Cover half of a robot's base; the same part, turned about, covers the rear, so 2,000 a year. Datum: robot's centre on the floor, x forward.

- Below: a rubber edge, top at z = 54.5, outline a 280 mm radius with flats at y = ±245.
- Centre: a disc of 200 mm radius, z = 175 to 185. Leave an even gap.
- Fixings: M4 threads at (73, ±213) in a face at z = 175, driven from above, heads sunk.
- Wheels: 65 mm radius, axis at x = 0, z = 65, rising 5 mm.
- Front panel: 277 mm radius, top at z = 162. Its ends are at x = 142, leaning 2 degrees, with 22 mm top corners. A tongue rises 4 mm behind your wall, at 270.8 to 273.6 mm radius, and needs backing.

It covers a lithium battery, so it must resist flame. Expect hands and knocks, 5 to 40 °C.

A large, thin, rounded cover over a battery suits moulding in flame-retardant PC-ABS, with a 3 mm wall and 1 degree of draft.

The halves meet above the wheels with a 1.5 mm gap. The inner opening has a 204 mm radius, 4 mm clear of the disc, and a lip turns down there to hide the edge and stiffen it. The arch radius is 72 mm, which leaves 2 mm over a raised wheel. The arch's flanks lean 3 degrees, so that the mould's halves shut on a slope and do not scrape.

Five thin ribs stand 0.4 mm behind the panel's tongue and keep it from being pushed in.

Two bosses rest on the fixing face, with wells that sink the screw heads. Their holes are slots, 5.7 mm across the robot and 4.5 mm along it. An allowance of 0.2 % on the 426 mm between screws is 0.43 mm a side, and the slots give 0.6.

The part in FreeCAD (millimetres):

```python
"""Shell."""

import FreeCAD as App
import Part
from FreeCAD import Vector
from math import atan2, cos, degrees, hypot, radians, sin, sqrt, tan

CLEAR = {3: 3.4, 4: 4.5, 5: 5.5, 6: 6.6, 8: 9}  # ISO 273 medium
DRAFT = 1
SEAM = 0.5
SHUT_OFF = 3  # the lean of faces on which a mould's halves shut
SLOT_PLAY = 0.6  # more room each way in the screw holes, as the shell's width scatters with the shrinkage
BASE_R, BASE_FLAT, BASE_CORNER = 279, 244, 30  # outline at the waist, the shell's lower edge
WAIST_Z, SHELL_TOP, SHELL_SLOPE, SHOULDER_R, WALL = 55, 184, 0.1, 10, 3
RING_R, RING_LIP = 204, 8  # the opening round the disc, and the depth of its lip
ARCH_R = 72
SHELL_SCREW, SHELL_SEAT_Z = (73, 213), 178.5
PANEL_TOP = 162
PANEL_END = 142
PANEL_CORNER = 22
PANEL_LEAN = 2  # of a panel's ends and of the shell's opening; with the skin's draft it gives the shut-off its lean
TONGUE_R = (270.8, 273.6)
AXLE_Z = 65
FOOT_Z = 175


def polar(radius, angle):
    return radius * cos(radians(angle)), radius * sin(radians(angle))


BOTH = (1, -1)
UP = Vector(0, 0, 1)


def turned(*corners):
    """A round piece from the corners (radius, z) of its half section, with its seam at -x."""
    points = [Vector(-r, 0, z) for r, z in corners]
    return Part.Face(Part.makePolygon(points + points[:1])).revolve(Vector(), UP, 360)


def drafted(outline, z, amount, angle):
    """An outline(inset, z) extruded with draft: a positive angle narrows it upward."""
    return Part.makeLoft([outline(0, z), outline(amount * tan(radians(angle)), z + amount)], True, True)


def slot(x, y, length, width, rotation, inset, z):
    dx, dy = polar((length - width) / 2, rotation)
    a, b = [
        Part.makeCircle(width / 2 - inset, Vector(x + s * dx, y + s * dy, z), UP, rotation - s * 90, rotation - s * 90 + 180)
        for s in BOTH
    ]
    return Part.Wire([
        a,
        Part.makeLine(a.valueAt(a.LastParameter), b.valueAt(b.FirstParameter)),
        b,
        Part.makeLine(b.valueAt(b.LastParameter), a.valueAt(a.FirstParameter)),
    ])


def base_outline(inset, z):
    """The base seen from above: a circle with two flats."""
    y = BASE_FLAT - BASE_CORNER
    x = sqrt((BASE_R - BASE_CORNER) ** 2 - y ** 2)
    turn = degrees(atan2(y, x))
    flat, big, small = BASE_FLAT - inset, BASE_R - inset, BASE_CORNER - inset
    return Part.Wire([
        Part.makeCircle(big, Vector(0, 0, z), UP, -turn, turn),
        Part.makeCircle(small, Vector(x, y, z), UP, turn, 90),
        Part.makeLine(Vector(x, flat, z), Vector(-x, flat, z)),
        Part.makeCircle(small, Vector(-x, y, z), UP, 90, 180 - turn),
        Part.makeCircle(big, Vector(0, 0, z), UP, 180 - turn, 180 + turn),
        Part.makeCircle(small, Vector(-x, -y, z), UP, 180 + turn, 270),
        Part.makeLine(Vector(-x, -flat, z), Vector(x, -flat, z)),
        Part.makeCircle(small, Vector(x, -y, z), UP, 270, 360 - turn),
    ])


def base_body(inset):
    """The base above the waist, so far under its skin."""
    peak, far = SHELL_TOP - inset + SHELL_SLOPE * RING_R, BASE_R + 10
    body = drafted(lambda more, z: base_outline(inset + more, z), WAIST_Z, SHELL_TOP + 5 - WAIST_Z, DRAFT)
    level = peak - SHELL_SLOPE * (RING_R - 20)
    top = turned((0, 0), (far, 0), (far, peak - SHELL_SLOPE * far), (RING_R - 20, level), (0, level))
    body = body.common(top).removeSplitter()
    shoulder = []
    for e in body.Edges:
        middle = e.valueAt((e.FirstParameter + e.LastParameter) / 2)
        if e.BoundBox.ZMin > PANEL_TOP and hypot(middle.x, middle.y) > BASE_FLAT - 10:
            shoulder.append(e)
    return body.makeFillet(SHOULDER_R - inset, shoulder)


def panel_end(z):
    """The x of a black panel's end, which leans about the middle of its straight edge."""
    return PANEL_END + (z - (WAIST_Z + PANEL_TOP - PANEL_CORNER) / 2) * tan(radians(PANEL_LEAN))


def panel_opening(grow):
    """A black panel seen from the side, cut right across the shell."""
    top = PANEL_TOP + grow
    low, high = panel_end(0) - grow, panel_end(top) - grow
    corners = [(low, 0), (2 * BASE_R, 0), (2 * BASE_R, top), (high, top), (low, 0)]
    side = Part.Face(Part.makePolygon([Vector(x, -BASE_R, z) for x, z in corners]))
    opening = side.extrude(Vector(0, 2 * BASE_R, 0))
    corner = [e for e in opening.Edges if e.CenterOfMass.isEqual(Vector(high, 0, top), 0.001)]
    return opening.makeFillet(PANEL_CORNER + grow, corner)


def wheel_arch():
    """Seen from the side; its flanks open downward."""
    x, z = polar(ARCH_R, SHUT_OFF)
    foot = x + (AXLE_Z + z) * tan(radians(SHUT_OFF))
    right, left = Vector(x, -BASE_R, AXLE_Z + z), Vector(-x, -BASE_R, AXLE_Z + z)
    arc = Part.Arc(right, Vector(0, -BASE_R, AXLE_Z + ARCH_R), left).toShape()
    flanks = Part.makePolygon([left, Vector(-foot, -BASE_R, 0), Vector(foot, -BASE_R, 0), right])
    return Part.Face(Part.Wire([arc] + flanks.Edges)).extrude(Vector(0, 2 * BASE_R, 0))


lip = SHELL_TOP - RING_LIP
inside = [turned((RING_R - 1, lip), (RING_R + 2, lip), (RING_R + 2.3, SHELL_TOP), (RING_R - 1, SHELL_TOP))]
for s in BOTH:
    inside.append(Part.makeCone(7, 7.3, 10, Vector(SHELL_SCREW[0], s * SHELL_SCREW[1], FOOT_Z)))
for angle in (-40, -20, 0, 20, 40):  # ribs that back the panel's tongue
    x, y = polar(TONGUE_R[0] - 6.4, angle)
    inside.append(drafted(lambda inset, z: slot(x, y, 12, 1.4, angle, inset, z), PANEL_TOP - 1, 20, -DRAFT))
middle = base_body(WALL / 2)
inside = [piece.common(middle) for piece in inside]

shell = base_body(0).cut(base_body(WALL))
shell = shell.multiFuse(inside).removeSplitter()
ring = Part.makeCone(RING_R - 0.3, RING_R + 0.3, 40, Vector(0, 0, SHELL_TOP - 20))
shell = shell.cut(ring.rotated(Vector(), UP, 180))
shell = shell.common(Part.makeBox(2 * BASE_R, 4 * BASE_R, 2 * SHELL_TOP, Vector(1.5 * SEAM, -2 * BASE_R, 0)))
for opening in (panel_opening(SEAM), wheel_arch()):
    shell = shell.cut(opening)
for s in BOTH:
    x, y = SHELL_SCREW[0], s * SHELL_SCREW[1]
    shell = shell.cut(Part.makeCone(4.6, 4.9, 8, Vector(x, y, SHELL_SEAT_Z)))
    hole = drafted(
        lambda inset, z: slot(x, y, CLEAR[4] + 2 * SLOT_PLAY, CLEAR[4], 90, inset, z),
        SHELL_SEAT_Z, FOOT_Z - SHELL_SEAT_Z, -DRAFT,
    )
    shell = shell.cut(hole)

result = shell.removeSplitter()
Part.show(result)
```
